When a floor grinder's head is lifted, its gear carrier hangs from the upper of two ball bearings. This part keeps the bearing's inner ring on the carrier's neck.

Requirements:
- The neck ends flush with the bearing: 100 mm outside, 70 mm bore, with six M5 threads on a 90 mm circle.
- The inner ring reaches from 100 to 115 mm diameter. Nothing that turns may touch the seal or the outer ring beyond it.
- A drive shaft turns inside the neck, whose 70 mm bore is to stay clear.
- The motor's face stands 10 mm above the neck's end; screw heads must clear it too.
- Load: the carrier weighs 1.1 kN with its oil; allow three times that for jolts.
- 200 are needed a year.

This is a flat washer with six holes, so it is laser cut from 4 mm S235 and zinc plated.

The outside is 112 mm. That covers 6 mm of the bearing's inner ring all round and stops 1.5 mm short of its edge. The bore matches the neck at 70 mm.

At 3.3 kN the pressure acts about 8 mm outside the screw circle. Between the holes about 250 mm of circumference resists the bending, which gives 3,300 × 8 / 667 = 40 MPa. With low button heads on top the stack is just under 7 mm high, so 3 mm stays free below the motor. Holes of 5.5 mm let the screws find their threads without reaming.

CAD program (OpenSCAD, mm):

```openscad
// Neck ring.

$fn = 96;

CLEAR_5 = 5.5;
NECK_RING = [112, 70, 4];
NECK_RING_CIRCLE = 90;

eps = 0.01;

outside = NECK_RING[0];
bore = NECK_RING[1];
t = NECK_RING[2];

module circle_of(d, count, start = 0) {
    for (k = [0 : count - 1])
        rotate([0, 0, start + 360 * k / count])
            translate([d / 2, 0, 0])
                children();
}

module holes(d, z0, z1) {
    translate([0, 0, z0 - eps])
        cylinder(d = d, h = z1 - z0 + 2 * eps);
}

difference() {
    linear_extrude(height = t)
        difference() {
            circle(d = outside, $fn = 180);
            circle(d = bore, $fn = 180);
        }
    circle_of(NECK_RING_CIRCLE, 6)
        holes(CLEAR_5, 0, t);
}
```
